Inside a sealed servo motor, the shaft's rear bearing needs a support that also holds the encoder. z in mm from the mounting face; angles from one axis.
- Bearing 32 x 10, z 143 to 153, steel; its outer ring must slide at up to 120 °C. Behind it: wave spring 1.6, shim 0.3, DIN 472 circlip 32 x 1.2. Load 127 N.
- Austenitic tube: ledge bored 64, z 147 to 155; room 78 across behind.
- Four M3 rods, 71 circle, from 45°, pull 2 kN each.
- Four M5 screws, 72 circle, from 0°, pass untouched.
- Winding resin ends at z 146, with a 40 bore.
- Pass through: socket 7 x 18.5 at radius 24, 15°; sensor sleeve 3.5 across at radius 25, -30°.
- Encoder: M3 at radius 26, 90 and 270°. Earth: M4 at radius 27, 205°.
- 1,000 a year.

The bearing must stay free when hot, so the metal should grow as bearing steel does. An austenitic seat would open by about 0.01 mm over 90 K and let the ring rattle. Chromium steel 430 closes by about 0.005 mm, out of 0.02 mm of play.

It is turned with bearing seat, spigot and seating face in one chucking, then milled. A 37 mm boss reaches forward into the resin's bore, so the bearing costs little length. The spigot is 0.03 mm larger than the ledge's bore and holds the piece until the rods clamp it. Heat uses up about all of that grip, and the clamping then keeps it in place. The plate is 10 mm thick through spigot and rim, enough thread for the encoder and earth screws. Notches 6 mm wide let the M5 screws by, and a 9.4 x 21 mm window clears the socket.

The part in build123d (millimetres):

```python
"""Bearing carrier."""

import math
from build123d import *

LEAD_IN = 0.5
TUBE_EDGE = 0.2
LEDGE_BORE = 64
LEDGE_TO = 155
SCREW_CIRCLE = 72  # four cover screws
TIE_CIRCLE = 71
TIE_ANGLE = 45
TIE_HOLE = 3.4
NOTCH_W = 6
FRONT_BEARING = (20, 42, 12)
REAR_BEARING, REAR_BEARING_Z = (12, 32, 10), 143  # 6201, slides against the wave spring
SPRING_CLIP_T, SPRING_GROOVE_D, SPRING_GROOVE_W = 1.2, 33.7, 1.3  # DIN 472
WAVE_H = 1.6
SHIM_BORE = 22
SHIM_T = 0.3
BEARING_PLAY = 0.02
CARRIER_D, CARRIER_FROM, CARRIER_TO, CARRIER_GRIP, BOSS_D, BOSS_FROM = 77, 149, 159, 0.03, 37, 142
SPRING_Z = REAR_BEARING_Z + REAR_BEARING[2]
SPRING_CLIP_Z = SPRING_Z + WAVE_H + SHIM_T
SPRING_GROOVE_Z = SPRING_CLIP_Z + SPRING_CLIP_T - SPRING_GROOVE_W
SENSOR_R, SENSOR_ANGLE, SENSOR_WAY = 25, -30, 7  # the sensor sleeve has a hole of its own, 7 across
WING_R = 26
WING_SCREW_D = 3
WING_ANGLES = (90, 270)
EARTH_R = 27
EARTH_ANGLE = 205
EARTH_SCREW_D = 4
PHASE_R = 24
PHASE_ANGLE = 15
WINDOW, WINDOW_R = (9.4, 21), 3  # the socket passes through it


def polar(radius, angle, z=0):
    return Vector(radius * math.cos(math.radians(angle)), radius * math.sin(math.radians(angle)), z)


def section(corners, plane=Plane.XZ):
    """A closed outline; a third number rounds its corner."""
    with BuildSketch(plane) as sketch:
        Polygon(*[corner[:2] for corner in corners], align=None)
        for x, y, radius in [corner for corner in corners if len(corner) == 3]:
            fillet(sketch.vertices().sort_by_distance((x, y, 0))[0], radius)
    return sketch.sketch


def annulus(outer, inner, z=0):
    with BuildSketch(Plane.XY.offset(z)) as sketch:
        Circle(outer / 2)
        Circle(inner / 2, mode=Mode.SUBTRACT)
    return sketch.sketch


SHIELD_SEAT_R, CARRIER_SEAT_R = ((bearing[1] + BEARING_PLAY) / 2 for bearing in (FRONT_BEARING, REAR_BEARING))
CARRIER_SPIGOT_R = (LEDGE_BORE + CARRIER_GRIP) / 2
CARRIER_OUTSIDE = [(BOSS_D / 2 - LEAD_IN, BOSS_FROM), (BOSS_D / 2, BOSS_FROM + LEAD_IN), (BOSS_D / 2, CARRIER_FROM, 0.4), (CARRIER_SPIGOT_R - LEAD_IN, CARRIER_FROM), (CARRIER_SPIGOT_R, CARRIER_FROM + 1),
                   (CARRIER_SPIGOT_R, LEDGE_TO), (CARRIER_D / 2 - LEAD_IN, LEDGE_TO), (CARRIER_D / 2, LEDGE_TO + LEAD_IN), (CARRIER_D / 2, CARRIER_TO - TUBE_EDGE), (CARRIER_D / 2 - TUBE_EDGE, CARRIER_TO)]
CARRIER_INSIDE = [(CARRIER_SEAT_R + LEAD_IN, BOSS_FROM), (CARRIER_SEAT_R, BOSS_FROM + 1), (CARRIER_SEAT_R, CARRIER_TO - LEAD_IN), (CARRIER_SEAT_R + LEAD_IN, CARRIER_TO)]

with BuildPart() as carrier:
    revolve(section([*CARRIER_OUTSIDE, *CARRIER_INSIDE[::-1]]), Axis.Z)
    extrude(annulus(SPRING_GROOVE_D, SHIM_BORE, SPRING_GROOVE_Z), SPRING_GROOVE_W, mode=Mode.SUBTRACT)
    with BuildSketch(Plane.XY.offset(CARRIER_FROM)):
        with PolarLocations(PHASE_R, 1, PHASE_ANGLE):
            RectangleRounded(*WINDOW, WINDOW_R)
        with Locations(polar(SENSOR_R, SENSOR_ANGLE)):
            Circle(SENSOR_WAY / 2)
        with PolarLocations(TIE_CIRCLE / 2, 4, TIE_ANGLE):
            Circle(TIE_HOLE / 2)
        with PolarLocations((SCREW_CIRCLE + NOTCH_W) / 2, 4):
            SlotCenterToCenter(NOTCH_W, NOTCH_W)
        with PolarLocations(WING_R, 2, WING_ANGLES[0]):
            Circle(WING_SCREW_D / 2)
        with Locations(polar(EARTH_R, EARTH_ANGLE)):
            Circle(EARTH_SCREW_D / 2)
    extrude(amount=CARRIER_TO - CARRIER_FROM, mode=Mode.SUBTRACT)

result = carrier.part
```
